A floor-standing fireplace of 204 kg is closed at each end by a wall, and is hoisted by those two walls. 400 are needed a year.

Sizes count from the middle of the body's depth and from the body's top.
- The base frame's top lies 559 mm below the body's top and is 394 mm deep.
- Front and back panels, 3 mm thick, butt against the wall's inner face, flush with its edges.
- Two upright gussets, 102 mm high, meet the inner face above the body, 100 mm to each side of the middle.
- A shackle with a 20 mm pin hooks in on the middle line. Its bow clears metal up to 45 mm above the pin's centre.
- Upright pull per wall: half the weight, 1,000 N.
- Headroom above the body: 210 mm.
- Indoors, inside a closed wall, in warm and slightly damp air.

Wall and lifting point can be one flat piece, so the pull goes straight into the sheet with no bolted lug between. I laser cut it from 3 mm S235 and powder coat it after welding.

Below the body's top it is a plain rectangle, 394 mm deep and 559 mm high. Above, it tapers to 203 mm wide at 102 mm, which still backs both gussets to their full height.

The hole is 25 mm, for easy entry of the 20 mm pin, and sits 64 mm above the body. That leaves 25.5 mm of metal over it. Bearing is 1,000 / (20 x 3) = 17 MPa, and shear along two planes above the hole is 1,000 / (2 x 25.5 x 3) = 6.5 MPa. Both are far below the 235 MPa yield.

The outline is symmetric about the middle, so one part serves either end.

The model, in CadQuery:

```python
"""End wall."""

import cadquery as cq

DEPTH = 394
BASE_H = 330
BODY_H = 889
PLATE = 3
WALL_H = BODY_H - BASE_H
HOOD_W = 203
HOOD_H = 102
EAR_HOLE = 25
EAR_HOLE_H = 64

result = (
    cq.Workplane("XY")
    .polyline([
        (-DEPTH / 2, -WALL_H),
        (DEPTH / 2, -WALL_H),
        (DEPTH / 2, 0),
        (HOOD_W / 2, HOOD_H),
        (-HOOD_W / 2, HOOD_H),
        (-DEPTH / 2, 0),
    ])
    .close()
    .moveTo(0, EAR_HOLE_H)
    .circle(EAR_HOLE / 2)
    .extrude(PLATE / 2, both=True)
)
```
